- Inner box of a cell culture incubator: 37 °C and wet in use, 180 °C dry between runs, wiped with 70 % ethanol. No dirt traps.
- Datum: centre of the mouth, at the front of its flange; x right, y up, mm.
- Shelves 557 wide and 468 deep go in from the front. Volume at least 150 L.
- Mounting studs, M4, at (±300, 0 and ±190) and (0 and ±190, ±320). They stay cool and fixed while the box grows.
- Six M6 studs behind, at (±200, 0 and ±200), share the load: about 50 kg with box, shelves and contents.
- Two ledge panels, 449.8 × 467.8, sit flush in the side walls, centred 235.5 back at mid-height.
- Rear wall fittings: sensor grommet 38 at (40, 257); M8 at (3, 261) and (−220, 109); M12 at (0, 135).
- Surrounding jacket: 582 × 622 inside, 497.5 deep, from 13 to 510.5 back.
- 1,500 a year.

Cleaning decides the form: a drawn shell has no seams in its corners, and 1,500 a year can carry the press tools. The material is 304 stainless, 1 mm thick. It bears water, ethanol and 180 °C.

The inside is 560 × 600 × 489.5 mm, about 162 L. Vertical and horizontal walls meet in R70, and the rear wall in R15. Those radii help the deep draw as much as the cloth.

A 27 mm flange round the mouth carries the box. At 180 °C its outermost studs, 372 mm from the centre, would see 372 × 17·10⁻⁶ × 160 = 1 mm of growth. The holes are therefore radial slots, 6.2 × 4.8 mm: 1.1 mm free each way along the radius, 0.4 mm across it. The box grows but stays centred.

Each side wall has a 450 × 468 mm window for its ledge panel, leaving a 0.1 mm gap for a butt weld that can be polished flush.

The part in CadQuery (millimetres):

```python
"""Chamber."""

from math import atan2, degrees
import cadquery as cq

THIN, THICK = 1, 1.5  # sheet gauges
CLEAR = 4.8  # for M4
ROOM_W, ROOM_H, ROOM_R, ROOM_Z, ROOM_BACK = 560, 600, 70, 499, 499
BREAK = 8
RIM = 27
STUD_OUT = 20
MOUTH_R, FLANGE_SLOT = 7, 6.2  # radial slots centre the chamber, which grows 1 mm at its outermost studs when hot
LEDGE_YS = (82, 245, 408)
LEDGE_WALL = (450, 468, 10)  # window in a side wall: length, height, corner radius; it reaches 4 into the R70 above and below
SENSOR, NOZZLE, PROBE = (40, 756), (3, 760), (0, 634)  # x, z on the rear wall
VENT = (-220, 608)
WALL_HOLES = ((SENSOR, 38), (NOZZLE, 8.4), (VENT, 8.4), (PROBE, 12.4))
CHAMBER_Y = THICK + BREAK
DEPTH = ROOM_BACK - CHAMBER_Y
FLANGE_STUDS = [(s * x, s * y) for along in (-190, 0, 190) for s in (-1, 1)
                for x, y in ((ROOM_W / 2 + STUD_OUT, along), (along, ROOM_H / 2 + STUD_OUT))]  # on the chamber


def rounded_block(w, h, r, height):
    return cq.Workplane("XY").rect(w, h).extrude(height).edges("|Z").fillet(r)


def tub(w, h, r, depth, t, floor_r, rim_r, rim, corner):
    """A drawn box of these inside sizes, with its flange on z = 0 and its floor at z = depth."""

    def form(skin):
        return (
            cq.Workplane("XY", origin=(0, 0, skin - 10))
            .rect(2 * w, 2 * h)
            .extrude(10)
            .union(rounded_block(w + 2 * skin, h + 2 * skin, r + skin, depth + skin))
            .faces(">Z")
            .edges()
            .fillet(floor_r + skin)
            .edges(cq.selectors.BoxSelector((-0.75 * w, -0.75 * h, skin - 0.1), (0.75 * w, 0.75 * h, skin + 0.1)))
            .fillet(rim_r + t - skin)
        )

    outline = rounded_block(w + 2 * rim, h + 2 * rim, corner, depth + t)
    return form(t).cut(form(0)).intersect(outline)


chamber = tub(ROOM_W, ROOM_H, ROOM_R, DEPTH, THIN, 15, MOUTH_R - THIN, RIM, ROOM_R + RIM)

# the chamber's x runs against the x of the rear wall
for (x, z), d in WALL_HOLES:
    chamber = chamber.cut(
        cq.Workplane("XY", origin=(-x, z - ROOM_Z, DEPTH)).circle(d / 2).extrude(5, both=True)
    )

for x, y in FLANGE_STUDS:
    chamber = chamber.cut(
        cq.Workplane("XY", origin=(x, y, 0)).slot2D(FLANGE_SLOT, CLEAR, degrees(atan2(y, x))).extrude(THIN)
    )

length, height, corner_r = LEDGE_WALL
side_openings = (
    cq.Workplane("YZ", origin=(0, 0, LEDGE_YS[1] - CHAMBER_Y))
    .rect(height, length)
    .extrude(ROOM_W, both=True)
    .edges("|X")
    .fillet(corner_r)
)

result = chamber.cut(side_openings)
```
